We need 1,500 wheels a year for the first reduction in a small greased servo gearbox. The wheel meshes with a brass motor pinion of 7 teeth, module 0.3, 20° pressure angle and profile shift +0.5, whose axis is 4.35 mm away but can float a few hundredths of a millimetre, as the motor is bonded in; it runs at 30,000 rpm and gives 4.4 mN m at stall. The wheel is fixed for good on a 2.32 mm steel stub that enters from above, and the two are hardened together. From the wheel's underside, the motor pinion covers -0.3 to 1.1 mm, the floor is 0.1 mm below, another wheel passes over at 1.1 mm, and the recess round it is 7.4 mm across.

The centre distance settles the teeth: 2 × 4.35 / 0.3 = 29 in the pair, less 7, gives 22. A shift of -0.5 balances the pinion's, and the wheel comes out 6.87 mm across, with about 0.26 mm to the recess all round.

The brass pinion is the weak partner. Stall puts 4.4 mN m / 1.05 mm = 4.2 N on its teeth, so I spread that over a 0.9 mm face, which still leaves 0.2 mm under the wheel above.

I thin the teeth by 0.025 mm, so that they do not bind when the motor sits a little close.

The wheel is turned and hobbed in 16MnCr5, because it must weld to the stub and then harden with it. Its 2.3 mm bore is a 0.02 mm press, with a 0.1 mm chamfer on the upper side, where the stub enters.

The model, in CadQuery:

```python
"""First wheel."""

from math import acos, cos, pi, radians, sin, tan
import cadquery as cq


class Gear:
    def __init__(self, module, teeth, shift, addendum=1, thinning=0.01, pressure_angle=20):
        self.module = module
        self.teeth = teeth
        self.shift = shift
        self.addendum = addendum
        self.thinning = thinning
        self.pressure_angle = pressure_angle

    @property
    def tip_d(self):
        return self.module * (self.teeth + 2 * self.addendum + 2 * self.shift)

    @property
    def root_d(self):
        return self.module * (self.teeth - 2.5 + 2 * self.shift)


FIRST_WHEEL_THINNING = 0.025
WHEEL = Gear(0.3, 22, -0.5, 0.95, FIRST_WHEEL_THINNING)
WHEEL_FACE = 0.9
WHEEL_BORE = 2.3
GEAR_LEAD_IN = 0.1


def polar(r, angle):
    return r * cos(angle), r * sin(angle)


def half_tooth(gear, r):
    """Half the angle that an involute tooth spans at radius r."""
    alpha = radians(gear.pressure_angle)
    pitch_d = gear.module * gear.teeth
    thickness = gear.module * (pi / 2 + 2 * gear.shift * tan(alpha)) - gear.thinning
    phi = acos(min(1, pitch_d / 2 * cos(alpha) / r))
    return thickness / pitch_d + tan(alpha) - alpha - tan(phi) + phi


def gear_outline(gear):
    """The toothed outline, with a tooth on +X."""
    root, tip, step = gear.root_d / 2, gear.tip_d / 2, 2 * pi / gear.teeth
    foot = max(root, gear.module * gear.teeth / 2 * cos(radians(gear.pressure_angle)))
    flank = [(r, half_tooth(gear, r)) for r in (foot + (tip - foot) * share for share in (0, 0.12, 0.33, 0.66, 1))]
    at_foot = flank[0][1]

    outline = cq.Workplane("XY").moveTo(*polar(root, -at_foot))
    for k in range(gear.teeth):
        middle = k * step
        rising = [polar(r, middle - half) for r, half in flank]
        falling = [polar(r, middle + half) for r, half in reversed(flank)]
        if foot > root:
            outline = outline.lineTo(*rising[0])
        outline = (
            outline
            .threePointArc(rising[1], rising[2])
            .threePointArc(rising[3], rising[4])
            .threePointArc(polar(tip, middle), falling[0])
            .threePointArc(falling[1], falling[2])
            .threePointArc(falling[3], falling[4])
        )
        if foot > root:
            outline = outline.lineTo(*polar(root, middle + at_foot))
        outline = outline.threePointArc(
            polar(root, middle + step / 2), polar(root, middle + step - at_foot)
        )
    return outline.close()


wheel = (
    gear_outline(WHEEL)
    .moveTo(0, 0)
    .circle(WHEEL_BORE / 2)
    .extrude(WHEEL_FACE)
    .faces(">Z")
    .edges(cq.selectors.NearestToPointSelector((0, 0, WHEEL_FACE)))
    .chamfer(GEAR_LEAD_IN)
)

result = wheel
```
